The three legs of a 2000 kVA dry-type transformer core are joined at the top by a yoke and at the bottom by the same piece turned over, 80 a year, which carries the 60 Hz flux of 25 V a turn. From its middle, the legs stand at 0 and ±720 mm; they are stacks of 0.3 mm strips, 280, 250, 210, 160 and 100 mm wide out to total stacks of 108, 165, 213, 252 and 282 mm, and the outer legs end in 45° mitres, the middle one in a 90° point on the yoke's centreline. Clamps 314 mm apart press it through 16 mm packers, with two 40 kN bolts in 20 mm insulating sleeves at ±240 mm on the centreline; a 30 × 1 mm earth strap enters the outer edge 60 mm deep at 200 mm, and the lower yoke rests on 160 mm long pads at ±480 mm.

The flux has to turn through 90° between leg and yoke, and grain-oriented steel carries it well only along the rolling direction. So the strips are sheared with 45° ends and a V notch for the middle leg, and the flux changes strips on a slant.

The stack repeats the legs' five widths, so each strip meets one of its own width. Its 638 cm², 96% of it steel, works at 25/(4.44 × 60 × 0.0613) = 1.53 T. The widest strips are 1720 mm long on the outer edge.

The 21 mm bolt holes clear the sleeves by 0.5 mm all round. Each takes 21 × 282 mm, or 59 cm², which raises the flux density there to 1.53 × 638/579 = 1.69 T, still below saturation at about 2 T.

In the middle of the stack, 1 mm of strips has a V notch 80 mm deep. The earth strap lies in it without forcing its neighbours apart. Paint on the outside keeps off rust.

The part in build123d (millimetres):

```python
"""Yoke. The upper yoke; turned over, the lower one."""

from build123d import *

PACKETS = [(280, 108), (250, 165), (210, 213), (160, 252), (100, 282)]  # width of strip, stack over that step
LEG_PITCH = 720
PACKER_T = 16
YOKE_BOLT_Y = 240
YOKE_HOLE = 21
CLAMP_X = PACKETS[-1][1] / 2 + PACKER_T
STRAP_Y, STRAP_T, STRAP_TUCK = -200, 1, 60
LINK_W = 30
X = Vector(1, 0, 0)
UP = (Align.CENTER, Align.CENTER, Align.MIN)
BOTH = (-1, 1)


def rod(d, way, length, *starts, mode=Mode.ADD):
    """A cylinder from each start along way."""
    with Locations(*(Plane(start, z_dir=way).location for start in starts)):
        Cylinder(d / 2, length, align=UP, mode=mode)


def drill(d, way, depth, *starts):
    rod(d, way, depth, *starts, mode=Mode.SUBTRACT)


def outline(points, plane=Plane.XY):
    with BuildSketch(plane) as sketch:
        with BuildLine():
            Polyline(*points, close=True)
        make_face()
    return sketch.sketch


def laminated(strip):
    """Packets of mitred strips, stacked along x; strip(h) is the outline of one of half-width h."""
    with BuildPart() as part:
        for width, stack in PACKETS:
            extrude(outline(strip(width / 2), Plane.YZ), stack / 2, both=True)
    return part.part


top, notch = PACKETS[0][0] / 2, STRAP_TUCK + LINK_W / 2 + 5
with BuildPart() as part:
    add(laminated(lambda h: [(-LEG_PITCH - h, h), (h - LEG_PITCH, -h), (-h, -h), (0, 0), (h, -h), (LEG_PITCH - h, -h), (LEG_PITCH + h, h)]))
    # The earth strap's tongue lies in a V notch of the three middle strips, and the yoke bolts press their neighbours on it.
    extrude(outline([(STRAP_Y - notch, top), (STRAP_Y, top - notch), (STRAP_Y + notch, top)], Plane.YZ), STRAP_T / 2, both=True, mode=Mode.SUBTRACT)
    drill(YOKE_HOLE, X, 2 * CLAMP_X, *((-CLAMP_X, end * YOKE_BOLT_Y, 0) for end in BOTH))

result = part.part
```
